Design the bearing bush for a furnace's tilt pivots. Two go into each of two arms, one from either side.

The arm is 100 mm thick, with a 95 H7 bore and a spot face 124 across and 2 deep on each side. The pin measures 79.85. Grease leaves it through a 5 mm hole at the arm's middle, weekly, and must reach both outer ends. The fork's cheek stands 9 from the arm's face; a steel spacer, 120 across, needs 6 of that, so up to 3 is yours, end play included.

The body swings slowly through 95 degrees and back, about once an hour. Moving, an arm puts up to 67 kN on the pin, always on the bore's front or underside. Locked at full tilt with a frozen charge it is up to 150 kN (112 from the lock, 38 of weight), standing still and on the rear. Dust and heat are constant. Yearly need: 240.

Slow swings under high load, with weekly grease, suit a plain bronze bush. It is turned from cast CuSn12 tube, with seat, shoulder and bore in one chucking so that they run true.

The seat is 95.09, a 0.09 press in the arm. The bore is turned to 80.09, because pressing closes it. A slight taper on the first 3 mm starts it straight.

At 43 under the flange, two bushes leave a 10 gap in the arm, which fills with grease from the pin. A broached groove, 6 wide and 1.5 deep, leads it out through the flange. It faces the rear, away from the moving load.

Each bush bears on 45.5 of length. Moving: 33.5 kN / (80 × 45.5) = 9 MPa. Locked, on the grooved side: 75 kN / (74 × 45.5) = 22 MPa, standing still.

The flange, 120 × 4.5, takes side thrust. It stands 2.5 proud of the arm and leaves 0.5 of end play.

CAD program (CadQuery, mm):

```python
"""Pivot bush. Two are pressed into each arm; the grease fills the gap between them, and a groove on the side that bears no moving load leads it along to the flange."""

import cadquery as cq

PIVOT_PIN, PIVOT_BUSH, BUSH_FLANGE = 80, 95, (120, 4.5)
BUSH_L, BUSH_PRESS, BUSH_GROOVE = 43, 0.09, (6, 1.5)


def turned(outline):
    """A piece of the lathe from its half section (radius, z)."""
    return cq.Workplane("XZ").polyline(outline).close().revolve(360, (0, 0, 0), (0, 1, 0))


bore, seat = (PIVOT_PIN + BUSH_PRESS) / 2, (PIVOT_BUSH + BUSH_PRESS) / 2  # the bore closes to its size as it is pressed in
(flange, thick), (wide, deep) = BUSH_FLANGE, BUSH_GROOVE
bush = turned([(bore, 1 - BUSH_L), (bore + 1, -BUSH_L), (seat - 1, -BUSH_L), (seat, 3 - BUSH_L), (seat, 0), (flange / 2, 0), (flange / 2, thick), (bore + 1, thick), (bore, thick - 1)])
groove = cq.Workplane("XY").box(PIVOT_PIN / 2 + deep, wide, 2 * BUSH_L, centered=(False, True, True))

result = bush.cut(groove)
```
